This part is the moving conductor of a motor switch; each switch has two, so 200,000 a year. Datum: the rivet's centre, underside of the root.

- Root: on a flat post 4.5 long between fences 6.1 apart, fixed by one 1.8 tenon.
- It carries a contact with a 1.5 stem 13.5 ahead, where its underside lies 1.81 below the datum. The contact rests against a fixed one above and must travel 0.5 down to another.
- A round-nosed pusher, radius 0.85, waits 21.5 ahead and 2.05 below. It moves to 19.2 ahead and 3.5 below.
- Contact force: at least 0.8 N at rest, 2 N when pressed.
- 10 A, 25 A in a short stall.
- Room: 3.5 behind the rivet, 23.4 ahead.
- 25,000 operations.

It must conduct and spring at once, so I use phosphor bronze in spring temper, 0.25 thick, stamped in a progressive die. Bends have a 1 mm radius, four thicknesses.

The blade steps down 1.81 from the root to the contact's level. It is 6 wide at root and contact, where holes weaken it, and 4.2 at the waist between them. The tail narrows to 1.8 so that it bends on after the contact has closed; that builds force and allows for wear. Edges blend with 2 mm radii to avoid stress peaks.

The last part of the tail slopes down 7 degrees. As the pusher slides inward it climbs this slope, which adds to its stroke.

The die overbends the blade by 4.5 degrees so that it presses upward at rest; the program draws it as fitted, without this overbend. Estimated forces are 1 N at rest and 4 N pressed. The usual tolerances on strip thickness, overbend and the heights of contacts and pusher can take 0.25 and 2.5 N from them; the 0.75 and 1.5 N left miss both limits, by 0.05 and 0.5 N. So I cut the tolerances on thickness and overbend by a third, and ask the designers of the contacts and the pusher to cut those on their heights by a third too. The losses then fall to about 0.17 and 1.7 N, which leaves about 0.83 and 2.3 N at the tolerance end. Stress is estimated at 420 MPa; the usual tolerances can add 115, these about 77, which makes 497 at worst. Life is to be tested.

CAD program (FreeCAD, mm):

```python
"""Leaf, drawn as fitted; when free, its blade stands 4.5 degrees higher."""

import math
import FreeCAD as App
import Part
from FreeCAD import Vector

PLAY = 0.1
DECK_Z = -15.5
PIN_PITCH = 10
TENON_D = 1.8
CONTACT_X = 3.5
CONTACT_H = 0.6
CONTACT_GAP = 0.5
STEM_D = 1.5
STRAP_T = 0.61
LEAF_T, LEAF_W, LEAF_BEND_R, LEAF_HEEL, LEAF_BEND, LEAF_L = 0.25, 6, 1, 3.2, 3.2, 22.3  # spring-temper strip (H08); its thickness and overbend keep to two thirds of the usual tolerances
WAIST_W, TAIL_W, BLADE_R = 4.2, 1.8, 2
BLADE_WIDTHS = [(5.8, LEAF_W), (7, WAIST_W), (8.5, WAIST_W), (12, LEAF_W), (14.5, LEAF_W), (17.7, TAIL_W)]  # from the rivet
TAIL_BEND, TAIL_SLOPE = 15.5, 7  # the pusher slides up this slope, which lengthens its stroke
BLADE_Z = DECK_Z + STRAP_T + 2 * CONTACT_H + CONTACT_GAP
REST_Z = BLADE_Z + LEAF_T + 2 * CONTACT_H
RIVET_Z = REST_Z + STRAP_T
ROOT_Z = RIVET_Z - LEAF_T
LEAF_DROP, LEAF_REACH = ROOT_Z - BLADE_Z, PIN_PITCH + CONTACT_X
TAIL_DROP = (LEAF_L - TAIL_BEND) * math.tan(math.radians(TAIL_SLOPE))
LEAF_LINE = [(x, LEAF_T / 2 - drop) for x, drop in (
    (-LEAF_HEEL, 0), (LEAF_BEND, 0), (LEAF_BEND + LEAF_DROP, LEAF_DROP), (TAIL_BEND, LEAF_DROP), (LEAF_L, LEAF_DROP + TAIL_DROP))]


def outline(corners):
    """A face from its corners (x, y, radius)."""
    points = [Vector(x, y, 0) for x, y, r in corners]
    bends = []
    for i, point in enumerate(points):
        r = corners[i][2]
        if not r:
            bends.append((point, None, point))
            continue
        back = (points[i - 1] - point).normalize()
        ahead = (points[(i + 1) % len(points)] - point).normalize()
        half_angle = back.getAngle(ahead) / 2
        reach = r / math.tan(half_angle)
        middle = point + (back + ahead).normalize() * (r / math.sin(half_angle) - r)
        bends.append((point + back * reach, middle, point + ahead * reach))
    edges = []
    for i, (start, middle, end) in enumerate(bends):
        edges.append(Part.LineSegment(bends[i - 1][2], start).toShape())
        if middle:
            edges.append(Part.Arc(start, middle, end).toShape())
    return Part.Face(Part.Wire(edges))


def bent_strip(points, thickness, radius, width):
    """Strip that follows a centre line, with this inner radius in its bends."""
    slopes = [math.atan2(y2 - y1, x2 - x1) for (x1, y1), (x2, y2) in zip(points, points[1:])]

    def side(offset):
        """Corners of one side of the strip, this far to the left of the centre line."""
        corners = []
        for (x, y), a, b in zip(points, slopes[:1] + slopes, slopes + slopes[-1:]):
            middle, reach = (a + b) / 2, offset / math.cos((b - a) / 2)
            r = radius + thickness / 2 - math.copysign(offset, offset * (b - a)) if a != b else 0
            corners.append((x - reach * math.sin(middle), y + reach * math.cos(middle), r))
        return corners

    profile = outline(side(-thickness / 2) + side(thickness / 2)[::-1])
    strip = profile.extrude(Vector(0, 0, width))
    strip.Placement = App.Placement(Vector(0, width / 2, 0), App.Rotation(Vector(1, 0, 0), 90))
    return strip


def pierced(corners, holes):
    """A flat outline with its holes (diameter, place)."""
    face = outline(corners)
    for d, (x, y) in holes:
        circle = Part.Circle(Vector(x, y, 0), Vector(0, 0, 1), d / 2).toShape()
        face = face.cut(Part.Face(Part.Wire(circle)))
    return face


def leaf_half(end):
    """Corners of one edge of the leaf: wide at root and contact, where it is bent most."""
    return [(-LEAF_HEEL, LEAF_W / 2, 0.4), *((x, width / 2, BLADE_R) for x, width in BLADE_WIDTHS), (end, TAIL_W / 2, 0.3)]


half = leaf_half(LEAF_L)
plan = pierced([(x, -y, r) for x, y, r in half] + half[::-1], [(TENON_D + PLAY, (0, 0)), (STEM_D + PLAY, (LEAF_REACH, 0))])
blank = plan.translated(Vector(0, 0, -LEAF_L)).extrude(Vector(0, 0, 2 * LEAF_L))
leaf = bent_strip(LEAF_LINE, LEAF_T, LEAF_BEND_R, LEAF_W).common(blank)

result = leaf
Part.show(result)
```
